Riders hold a grip that reads their pulse, built round the handlebar of an exercise bike. Its upper half, with the sensor and a button, is settled; please draw the lower half.

Datum: the handlebar's axis at the grip's outer end, x along the grip. The handlebar is a 32 mm tube that passes x = 0 and ends at x = 119. The upper half is 39 mm across and 140 mm long. It ends in a round head, 52 mm across at the joint, centred at x = 154. The halves meet on the axis plane.

The tube has 7 mm holes through both walls at x = 35 and 95. The upper half's two bosses reach in through the upper ones, with pilots for 2.9 x 25 mm tapping screws that come from below. The heads are 5.5 mm across and 2.4 mm high. The pilots start 2 mm below the joint plane.

The tube carries the rider; this piece is only squeezed by a hand. Sweat. Two per bike, 6,000 a year.

Sweat and a squeezing hand ask little of strength, so an ABS moulding does, in one shape for left and right grips.

It is a half shell, 19.5 mm in outside radius and 16 inside, so it lies on the tube with a 3.5 mm wall and completes the round grip. The outer end is open for the tube to pass. The inner end widens into half of the round head, hollow for the leads, which narrows from 52 to 44 mm away from the joint. That taper and the half-round section let it leave the mould without slides.

Two 3.2 mm holes pass the screws. Each has a 6.2 mm recess that leaves 2 mm under the head. The screw then reaches 7 mm past the joint plane, with 9 mm in the boss. The cost of keeping those 2 mm is that the domed heads stand 0.9 mm proud on the underside.

The part in CadQuery (millimetres):

```python
"""Pulse bottom, drawn upside down: z runs from the joint plane to the underside."""

import cadquery as cq

BAR_D = 32
PULSE_SCREWS = (35, 95)

PULSE_R, PULSE_L, PULSE_HEAD_X = 19.5, 140, 154


def pulse_hull(inset):
    head_r, head_top = 26 - inset, 21 - inset * 0.8
    head = (
        cq.Workplane("XZ", origin=(PULSE_HEAD_X, 0, 0))
        .polyline([(0, -1), (head_r, -1), (head_r - 4, head_top), (0, head_top)])
        .close()
        .revolve(360, (0, 0, 0), (0, 1, 0))
    )
    return (
        cq.Workplane("YZ", origin=(0 if not inset else -1, 0, 0))
        .circle(PULSE_R - inset)
        .extrude(PULSE_L)
        .union(head)
    )


def pulse_shell():
    below = cq.Workplane("XY").box(400, 100, 50, centered=(True, True, False)).translate((100, 0, -50))
    return pulse_hull(0).cut(pulse_hull(PULSE_R - BAR_D / 2)).cut(below)


screws = [(x, 0) for x in PULSE_SCREWS]
holes = cq.Workplane("XY", origin=(0, 0, 10)).pushPoints(screws).circle(3.2 / 2).extrude(10)
heads = cq.Workplane("XY", origin=(0, 0, 18)).pushPoints(screws).circle(6.2 / 2).extrude(5)

result = pulse_shell().cut(holes).cut(heads)
```
